- Air cylinder body for a slit valve drive, 600 a year. It also ties the drive's two frame plates together.
- Datum: the end cap's joint face and the rod's axis.
- End cap: a 63.9 mm spigot reaches 5 mm into the body and seals there with an O-ring. Four M5 screws, 25 mm to each side of the axis and 28 mm above and below it.
- Piston: seal and guide ring for a 63 mm bore, fitted from the cap end; it needs 90 mm of depth.
- Rod: 15.95 mm, in a bush 18 mm outside and 10 mm long, with an O-ring behind it.
- Frame plates: inner faces 70 mm apart. M5 screws at 121 mm and 4 mm dowels at 112.5 mm, all 28 mm above and below the axis.
- A moving block 42 mm thick comes between the plates, to 107.5 mm from the datum.
- Air: 0.45 to 0.55 MPa, two Rp1/8 ports on one side. Opening must take 1 to 2 s, with only a plain elbow in the cap-end port.
- Opposite side: two switches that slide in T-slots, 4.8 mm deep. A wiring box over the slots' last 40 mm, toward the frame, is held here by two M3 screws at 58.3 mm, 18 mm above and below the axis.
- Top and bottom of the frame: covers 1.5 mm thick, flush with the body. Each has one M3 screw here at 110.6 mm, 14.5 mm off the axis, toward the switches on top and toward the ports below.
- At most 70 mm thick. 10 to 60 °C, one million cycles.

A 63 mm bore in 70 mm of thickness leaves 3.5 mm of wall. Across the other direction the body is 77 mm wide, because the T-slots need 4.8 mm of depth. The thinnest wall between the compressed air and the outside, 2.2 mm, lies under a slot near the bore's mouth. There 0.55 MPa x 32/2.2 gives about 8 MPa, which 6061 carries easily.

The body is milled from solid, since 600 a year does not repay a casting tool. The bore is honed, and hard anodising protects the aluminium from wear.

Head and frame joint are one piece with the barrel. Two ribs reach forward between the plates, 44 mm apart, so the block passes with 1 mm on each side. Bush seat and rod seal groove are cut in one set-up and line up.

A 1.2 mm hole under the cap-end port chokes the exhaust and slows opening to an estimated 1.5 s, still to be tested. The first 8 mm of bore are widened to 64 mm, so the piston's seal passes that hole's edge untouched during assembly.

Both ports are drilled 8.6 mm before tapping, since Rp1/8 has a minor diameter of 8.57 mm. The 8.8 mm drill for G1/8 would be 0.2 mm too wide.

The model, in FreeCAD:

```python
"""Cylinder. Z runs along the rod's axis from the end cap's joint face toward the frame, X points to the switches and Y up.
Names that end in _X are stations from the drive's mounting flange, which lies at Z = 261; less CYL_X, they give Z."""

import FreeCAD as App
import Part
from FreeCAD import Vector

THICK = 70  # flange, frame and cylinder alike
EDGE = 0.5
PORT = 9.73  # ISO 7-1 Rp1/8, the parallel port in which the fittings' coated R1/8 tapers tighten and seal
CORE = {3: 2.5, 5: 4.2, 6: 5, 8: 6.8, 10: 8.5, PORT: 8.6}
CHIP_ROOM, REAM_ROOM, REAM_STOCK = 2.5, 1, 0.2  # the drill goes deeper than tap and reamer
FRAME_GAP = 70
SIDE_SCREW_X = -140
DOWEL_X = -148.5
RIB_AT = 28
DOWEL_D = 4
DOWEL_HOLE = 7
M5_THREAD = 12
M3_THREAD = 6
COVER_T = 1.5
COVER_SCREW = (73.4, 14.5)
COVER_HOLE = 4
CYL_X = -261
CYL_L = 107
CYL_W = 77
HEAD_X = CYL_X + CYL_L
COVER_X = HEAD_X / 2
INNER_T = THICK - 2 * COVER_T
RIB_L, RIB_GAP = 20, 44
BORE = 63
BORE_L = 90
BORE_LEAD = 0.9
ROD_HOLE = 16.5
BUSH_D = 18
BUSH_L = 10
MOUTH_D, MOUTH_L = 64, 8  # the piston seal passes clear of the choke
ROD_GROOVE_D, ROD_GROOVE_W, ROD_GROOVE_AT = 20, 3.2, 91.5  # for O-ring JIS P16
CAP_SCREWS = (25, 28)
CLOSE_PORT_X, OPEN_PORT_X, PORT_UP = -252, -162.5, 20
PORT_THREAD, AIRWAY_D, AIRWAY_L = 7, 3, 21
CHOKE_D, CHOKE_L, CHOKE_X, CHOKE_UP = 1.2, 12.5, CLOSE_PORT_X - 2, PORT_UP - 3  # slows opening to 1.5 s
WELL_D, WELL_DEPTH, WELL_AT = 10, 12, (-15, PORT_UP)  # joins the opening port to the bore
TEE_AT, TEE_L, TEE_NECK, TEE_W, TEE_LIP, TEE_DEPTH = 9, 103, 5.2, 6.5, 1.8, 4.8  # switch slots
BOX_X = -128
BOX_L = 140
TAB_SCREW = 4.7
BOX_SCREWS = (BOX_L / 2 + TAB_SCREW, 18)
UNDERSIDE = App.Placement(Vector(0, 0, 0), App.Rotation(Vector(1, 0, 0), 180))


def four(x, y):
    return [(x, y), (-x, y), (-x, -y), (x, -y)]


def level(z):
    return App.Placement(Vector(0, 0, z), App.Rotation())


def side(angle, distance):
    """A side face, turned from +X about Z; its second coordinate is Z."""
    turn = App.Rotation(Vector(0, 0, 1), angle)
    upright = App.Rotation(Vector(0, 1, 0), Vector(0, 0, 1), Vector(1, 0, 0))
    return App.Placement(turn.multVec(Vector(distance, 0, 0)), turn * upright)


def holes(face, d, depth, points=((0, 0),)):
    inward = face.Rotation.multVec(Vector(0, 0, -1))
    return [Part.makeCylinder(d / 2, depth, face.multVec(Vector(x, y, 0)), inward) for x, y in points]


def tapped(face, d, depth, points=((0, 0),)):
    return holes(face, d, depth, points) + holes(face, CORE[d], depth + CHIP_ROOM, points)


def reamed(face, d, depth, points):
    return holes(face, d, depth, points) + holes(face, d - REAM_STOCK, depth + REAM_ROOM, points)


def cover_thread(face, at):
    inward = face.Rotation.multVec(Vector(0, 0, -1))
    sink = Part.makeCone(COVER_HOLE / 2, 0, COVER_HOLE / 2, face.multVec(Vector(at[0], at[1], 0)), inward)
    return tapped(face, 3, M3_THREAD, [at]) + [sink]


def slab(width, thick, z, length):
    return Part.makeBox(width, thick, length, Vector(-width / 2, -thick / 2, z))


def tee_slot(x, y, width, height):
    """A slot from the underside up to its round end, cut outwards from its floor at x."""
    r, top = width / 2, TEE_L - TEE_W / 2
    sides = Part.makePolygon([
        Vector(x, y + r, top),
        Vector(x, y + r, 0),
        Vector(x, y - r, 0),
        Vector(x, y - r, top),
    ])
    end = Part.Arc(Vector(x, y - r, top), Vector(x, y, top + r), Vector(x, y + r, top)).toShape()
    return Part.Face(Part.Wire(sides.Edges + [end])).extrude(Vector(height, 0, 0))


box_face, port_face = side(0, CYL_W / 2), side(180, CYL_W / 2)

body = slab(CYL_W, THICK, 0, CYL_L)
body = body.makeChamfer(EDGE, [e for e in body.Edges if e.BoundBox.ZLength > CYL_L / 2])
ribs = slab(FRAME_GAP, INNER_T, CYL_L, RIB_L).cut(slab(FRAME_GAP, RIB_GAP, CYL_L, RIB_L))
body = body.fuse(ribs)

cuts = holes(UNDERSIDE, BORE, BORE_L)
cuts += holes(UNDERSIDE, MOUTH_D, MOUTH_L)
cuts.append(Part.makeCone(MOUTH_D / 2 + BORE_LEAD, MOUTH_D / 2, BORE_LEAD))
cuts.append(Part.makeCone(MOUTH_D / 2, BORE / 2, BORE_LEAD, Vector(0, 0, MOUTH_L)))
cuts += holes(level(CYL_L), BUSH_D, BUSH_L)
cuts += holes(level(CYL_L), BUSH_D - EDGE, BUSH_L + REAM_ROOM)
cuts.append(Part.makeCone(BUSH_D / 2, BUSH_D / 2 + EDGE, EDGE, Vector(0, 0, CYL_L - EDGE)))
cuts += holes(UNDERSIDE, ROD_HOLE, CYL_L)
cuts.append(Part.makeCylinder(ROD_GROOVE_D / 2, ROD_GROOVE_W, Vector(0, 0, ROD_GROOVE_AT)))
cuts += tapped(UNDERSIDE, 5, M5_THREAD, four(*CAP_SCREWS))
cuts += tapped(port_face, PORT, PORT_THREAD, [(-PORT_UP, x - CYL_X) for x in (CLOSE_PORT_X, OPEN_PORT_X)])
cuts += holes(port_face, AIRWAY_D, AIRWAY_L, [(-PORT_UP, OPEN_PORT_X - CYL_X)])
cuts += holes(port_face, CHOKE_D, CHOKE_L, [(-CHOKE_UP, CHOKE_X - CYL_X)])
cuts += holes(level(BORE_L + WELL_DEPTH), WELL_D, WELL_DEPTH, [WELL_AT])
for s in (1, -1):
    for width, height in ((TEE_NECK, TEE_DEPTH), (TEE_W, TEE_DEPTH - TEE_LIP)):
        cuts.append(tee_slot(CYL_W / 2 - TEE_DEPTH, s * TEE_AT, width, height))
    cuts += tapped(box_face, 3, M3_THREAD, [(s * BOX_SCREWS[1], BOX_X - BOX_SCREWS[0] - CYL_X)])
for angle in (0, 180):
    rib_end = side(angle, FRAME_GAP / 2)
    cuts += tapped(rib_end, 5, M5_THREAD, [(s * RIB_AT, SIDE_SCREW_X - CYL_X) for s in (1, -1)])
    cuts += reamed(rib_end, DOWEL_D, DOWEL_HOLE, [(s * RIB_AT, DOWEL_X - CYL_X) for s in (1, -1)])
    cuts += cover_thread(side(angle + 90, INNER_T / 2), (-COVER_SCREW[1], COVER_X - COVER_SCREW[0] - CYL_X))

for tool in cuts:
    body = body.cut(tool)

result = body.removeSplitter()
Part.show(result)
```
